- The part carries the adjustable stud of a change gear train. The setter moves the stud along it, then swings the whole part to bring the gears into mesh.
- Heights are from the gearbox wall. The pivot is a round boss, 59.95 mm in diameter, from 10 to 25 mm. The flange of the stud's bush and then the gears follow from 25 mm outwards.
- Stud: M16 bolt, its head behind the part. It must be settable from 85 to 175 mm from the pivot; with the usual gears it stands at 150.
- Clamp: one M12 screw, 108 mm from the pivot, in a seat 10 mm high. The line to the stud must swing from 38° to 62° away from it.
- Load: 400 N from each of two gear meshes on the stud.
- Oily, behind a door.
- Two per machine, 40 machines a year.

Two movements are needed, so there are two slots: a straight one, 16.5 mm wide, for the stud, and an arc of 108 mm radius, 13.5 mm wide, for the clamp screw.  The arc gives the 24° of swing.

The plate is 15 mm thick, as tall as the pivot boss, so it guides on the boss's full height and ends level with it. The stud's arm is 50 mm wide and leaves 16.75 mm beside the slot. A solid web joins the arm to the arc, so the clamp holds the arm directly.

At worst both meshes push square to the arm, with the stud farthest out: 800 N × 175 / 108 = 1.3 kN at the clamp. The clamp screw's head bears on only 37 mm² beside the slot; at 10 kN that is 270 MPa, over the plate's yield of 235, and oily steel holds only 10 × 0.1 = 1.0 kN by friction. That is too little. A hardened washer, 24 mm in diameter and 2.5 mm thick, must therefore go under the head. It bears on 146 mm² beside the slot, and with the screw tightened to 20 kN the clamp holds 20 × 0.1 = 2 kN. The washer's rim stays below the gears, which start at 28 mm, but the head stands among them, up to 39.5 mm. With the stud at 150 mm, an 80-tooth gear on it strikes the head below 48°; from there to 38° the plate swings only with that gear taken off.

S235 plate is strong enough. The outline and slots are laser cut; only the 60 mm pivot is fine bored, because its play would shift the mesh. The part is blackened.

The model, in CadQuery:

```python
"""Quadrant. The origin is on the pivot's axis, at the plate's back: z = 0 lies 10 mm from the gearbox wall."""

import math
import cadquery as cq

CHANGE_MODULE = 2.5
CHANGE_SMALL = 40
CHANGE_LARGE = 80
CHANGE_CENTRES = CHANGE_MODULE * (CHANGE_SMALL + CHANGE_LARGE) / 2
CAP_FLANGE = 10
QUADRANT_TOP = 25
QUADRANT_CLAMP = (108, 52)  # radius, and angle from the stud


def polar(radius, degrees, centre=(0, 0)):
    return centre[0] + radius * math.cos(math.radians(degrees)), centre[1] + radius * math.sin(math.radians(degrees))


radius, angle = QUADRANT_CLAMP
thickness = QUADRANT_TOP - CAP_FLANGE
arm_end = CHANGE_CENTRES + 25

# Clamp sector, with its two outer corners rounded
lower = polar(radius + 32, -angle - 22)
upper = polar(radius + 34, -angle + 10)
sector = (
    cq.Workplane("XY")
    .polyline([(0, 0), lower, upper, polar(radius + 25, 0)])
    .close()
    .extrude(thickness)
    .edges("|Z")
    .edges(cq.selectors.NearestToPointSelector((*lower, thickness / 2)))
    .fillet(15)
    .edges("|Z")
    .edges(cq.selectors.NearestToPointSelector((*upper, thickness / 2)))
    .fillet(80)
)

# Arm for the change wheel studs
arm = cq.Workplane("XY").center(arm_end / 2, 0).slot2D(arm_end + 50, 50).extrude(thickness)

bore = cq.Workplane("XY").circle(30).extrude(thickness)
stud_slot = (
    cq.Workplane("XY")
    .center((85 + arm_end) / 2, 0)
    .slot2D(arm_end - 85 + 16.5, 16.5)
    .extrude(thickness)
)

# Curved clamp slot
start, end = -angle - 10, -angle + 14
middle = (start + end) / 2
half = 13.5 / 2
clamp_slot = (
    cq.Workplane("XY")
    .moveTo(*polar(radius + half, start))
    .threePointArc(polar(radius + half, middle), polar(radius + half, end))
    .threePointArc(polar(half, end + 90, polar(radius, end)), polar(radius - half, end))
    .threePointArc(polar(radius - half, middle), polar(radius - half, start))
    .threePointArc(polar(half, start - 90, polar(radius, start)), polar(radius + half, start))
    .close()
    .extrude(thickness)
)

quadrant = (
    cq.Workplane("XY")
    .circle(46)
    .extrude(thickness)
    .union(arm)
    .union(sector)
    .cut(bore)
    .cut(stud_slot)
    .cut(clamp_slot)
)

result = quadrant
```
